Two joint modules in a robot's shin tilt the foot through two rods. Each module needs a lever that drives its rod.

- Each module peaks at 64 N m. Together they must give 118 N m at the ankle, where each rod acts on a 46 mm lever.
- The ankle pitches from −40° to 30°.
- Output face: 48 mm across, 24 mm spigot, six M4 on a 36 mm circle, and a 4 mm dowel on that circle midway between two screws.
- The rod's ball is clamped to a hardened seat with a 10.03 mm shank and a 13 mm head. It enters from the lever's outer face, and the ball's centre stands 7.2 mm off the inner face, on the module's side.
- Rod force up to 1.8 kN.
- 120 pieces a year.

The torque sets the longest lever: 2 × 64 × 46 / 118 = 49.9 mm. I choose 48 mm. Being close to the foot's 46 mm, it turns through nearly the same angle as the foot, and the rod keeps a good pull at both ends of travel.

An 8 mm plate of 7075-T6, milled in two set-ups, tapers from a 47 mm disc to a 16 mm eye. The ball stands off the plate, so the rod twists the arm: 1.8 kN × 11.2 mm = 20 N m. Just before the eye's hole the section is 20 × 8 mm, which gives about 60 MPa in shear.

The six M4 heads are sunk 4.2 mm and lie under the face. The eye is reamed to 10 mm, and the seat is pressed in from outside until its head bears on the outer face. Steel then takes the ball's clamping load, not the aluminium.

The part in CadQuery (millimetres):

```python
"""Ankle crank."""

import math
import cadquery as cq

CLEAR = {2: 2.4, 2.5: 2.9, 3: 3.4, 4: 4.5, 5: 5.5, 6: 6.6}
SINK = {2.5: 5, 3: 6, 4: 7.5, 5: 9}
SUNK = 0.2  # a sunk head lies this far under the face
LEAD = 0.5  # lead-in chamfers

# output of the medium module: bolt circle, thread, spigot, dowel
OUT_PCD = 36
OUT_SCREW = 4
SPIGOT = 24
DOWEL = 4
DISC = OUT_PCD / 2 + OUT_SCREW + 2.5  # radius of an output flange

FLANGE = 8  # output flange with sunk screws
ANKLE_CRANK = 48
BALL_SEAT = dict(seat=10, eye=8)  # the hardened seat of a rod end's ball and of its bolt


def polar(r, angle):
    return r * math.cos(math.radians(angle)), r * math.sin(math.radians(angle))


# A lever on a module's output: its edge runs round the disc and the eye, as a belt does
disc, eye = DISC - 1, BALL_SEAT["eye"]
normal = math.degrees(math.acos((disc - eye) / ANKLE_CRANK))
x, y = polar(disc, normal)
eye_x, eye_y = polar(eye, normal)

part = (
    cq.Workplane("XY")
    .moveTo(x, -y)
    .lineTo(ANKLE_CRANK + eye_x, -eye_y)
    .threePointArc((ANKLE_CRANK + eye, 0), (ANKLE_CRANK + eye_x, eye_y))
    .lineTo(x, y)
    .threePointArc((-disc, 0), (x, -y))
    .close()
    .extrude(FLANGE)
)

# Pilot bore, screw holes and dowel hole
part = (
    part.faces(">Z").workplane(origin=(0, 0, 0))
    .hole(SPIGOT)
    .faces("<Z").edges(cq.selectors.NearestToPointSelector((0, 0, 0)))
    .chamfer(LEAD)
    .faces(">Z").workplane(origin=(0, 0, 0))
    .polarArray(OUT_PCD / 2, 30, 360, 6)
    .cboreHole(CLEAR[OUT_SCREW], SINK[OUT_SCREW], OUT_SCREW + SUNK)
    .faces(">Z").workplane(origin=(0, 0, 0))
    .pushPoints([polar(OUT_PCD / 2, 120)])
    .hole(DOWEL)
)

# Ball seat
part = (
    part.faces(">Z").workplane(origin=(0, 0, 0))
    .pushPoints([(ANKLE_CRANK, 0)])
    .hole(BALL_SEAT["seat"])
    .faces(">Z").edges(cq.selectors.NearestToPointSelector((ANKLE_CRANK, 0, FLANGE)))
    .chamfer(0.3)
)

result = part
```
